A 5.95 mm piston stem passes from atomising air in front to control air behind, each at up to 6 bar and either one sometimes off. Between them we need a ring that backs one seal and houses another.

The datum is a shoulder in the body. In front of it a 12 mm H8 pocket, 5.2 mm deep with a 0.2 mm chamfered mouth, holds a U-cup of 6 x 12 x 4 mm, which can push back with 51 N. Behind the shoulder the bore is 14.25 mm. A screw with a flat front face and a 6 mm hole clamps your part forward against the shoulder, and it guides the stem. The second seal is an O-ring of 6 x 1.5 mm, to be closed in by that screw's face. No air may pass round the outside. Up to 80 °C, greased, 1,500 a year.

Air would pass round the outside unless the ring seats on the shoulder, so I give it a 14 mm flange, 1.6 mm thick, that the screw presses there metal on metal. In front, a spigot of 11.95 mm centres it in the pocket. The spigot is 1 mm long and leaves the 4 mm cup 0.2 mm of axial play, so the clamping force never reaches the rubber.

The O-ring lies in an open groove in the rear face, 8.6 mm across and 1.9 mm deep. Over the stem that leaves 1.33 mm for a 1.5 mm cord, a squeeze of about 12%, and the cord fills some 70% of the groove. Being open at the back, the groove is turned with a plain tool and the ring drops straight in.

A 0.7 mm wall remains between the two seals. The hole is 6.2 mm, clear of the stem, as the screw does the guiding. Brass, turned and tumbled, is enough here.

CAD program (OpenSCAD, mm):

```openscad
// Sealing washer.
//
// x runs rearward from the front of the spigot, so the body's shoulder lies at x = 1.
// Sizes named _X are stations along the spray gun, from the tip of its air cap; only their difference counts here.

$fn = 96;

BREAK = 0.2;  // broken edge
PLAY = 0.05;  // running and centring fits
STEM_CUP_D = 12;
WASHER_SEAT_X = 103.4;
STEM_D = 6;
WASHER_X = 102.4;
WASHER_D = 14;
WASHER_T = 2.6;
STEM_GROOVE_D = 8.6;
STEM_GROOVE_L = 1.9;

seat_x = WASHER_SEAT_X - WASHER_X;

// centres in the cup's pocket, seals on its shoulder and carries the O-ring
module washer() {
    spigot_r = (STEM_CUP_D - PLAY) / 2;
    body_r = WASHER_D / 2;
    bore_r = (STEM_D + BREAK) / 2;
    groove_r = STEM_GROOVE_D / 2;
    groove_x = WASHER_T - STEM_GROOVE_L;

    rotate([0, 90, 0])
        rotate_extrude()
            polygon([  // [radius, x]
                [bore_r, 0],
                [spigot_r - BREAK, 0],
                [spigot_r, BREAK],
                [spigot_r, seat_x],
                [body_r, seat_x],
                [body_r, WASHER_T - BREAK],
                [body_r - BREAK, WASHER_T],
                [groove_r + BREAK, WASHER_T],
                [groove_r, WASHER_T - BREAK],
                [groove_r, groove_x],
                [bore_r, groove_x]
            ]);
}

washer();
```
